Under the lens housing of a laser welding head hangs an adjustable nozzle tube, and this piece connects the two. Heights run from the housing's underside.
- Housing: an M16 x 1 thread, 6.5 mm deep, in aluminium. Four screw pockets open beside it, their edges 15.4 mm or more from the beam's axis.
- Nozzle tube: M12 x 1 outside. Its upper end stands 1.5 mm above the underside in mid setting, and moves 4 mm up or down to set the focus.
- A lock nut with a 32 mm rim tightens against this piece from below.
- Heat, spatter and shielding gas surround it.
- A knock of 150 N may hit the nozzle's tip, 113 mm down.
- It is removed by hand for cleaning.

Both threads share one axis, so the part is turned in one piece. Stainless 303 cuts cleanly, stands heat and spatter, and won't wear as an aluminium thread would under frequent adjustment.

The inner M12 thread runs the full 17.5 mm. With the tube 4 mm down, 9.5 mm still engages; 4 mm up, its end is just flush with the stud.

The M16 stud is 5.5 mm long, short of the housing's 6.5 mm, so the shoulder seats first. A relief groove at its root lets it screw home. That is the thinnest place, with 1.3 mm of wall: 150 N at 113 mm gives about 100 MPa there, before the shoulder takes its share.

The body is 32 mm across for the fingers and to match the lock nut. It tapers to 26 mm at the seat, inside the screw pockets.

CAD program (CadQuery, mm):

```python
"""Nozzle nut."""

import cadquery as cq

NUT_R = 16
NUT_H = 12
TUBE_THREAD = 12


def stud_profile(thread, length):
    """A fine thread with its relief, standing on a shoulder at z = 0."""
    return [(thread / 2 - 0.7, 0), (thread / 2 - 0.7, 1.6), (thread / 2, 1.6), (thread / 2, length)]


def nozzle_nut_profile():
    return [(TUBE_THREAD / 2, -NUT_H), (NUT_R, -NUT_H), (NUT_R, -NUT_H / 2), (NUT_R - 3, 0), *stud_profile(16, 5.5), (TUBE_THREAD / 2, 5.5)]


profile = nozzle_nut_profile()

body = (
    cq.Workplane("XZ")
    .polyline(profile)
    .close()
    .revolve(360, (0, 0, 0), (0, 1, 0))
)
body = body.faces("<Z").edges(cq.selectors.RadiusNthSelector(-1)).chamfer(0.3)
body = body.faces(">Z").edges(cq.selectors.RadiusNthSelector(-1)).chamfer(0.6)

result = body
```
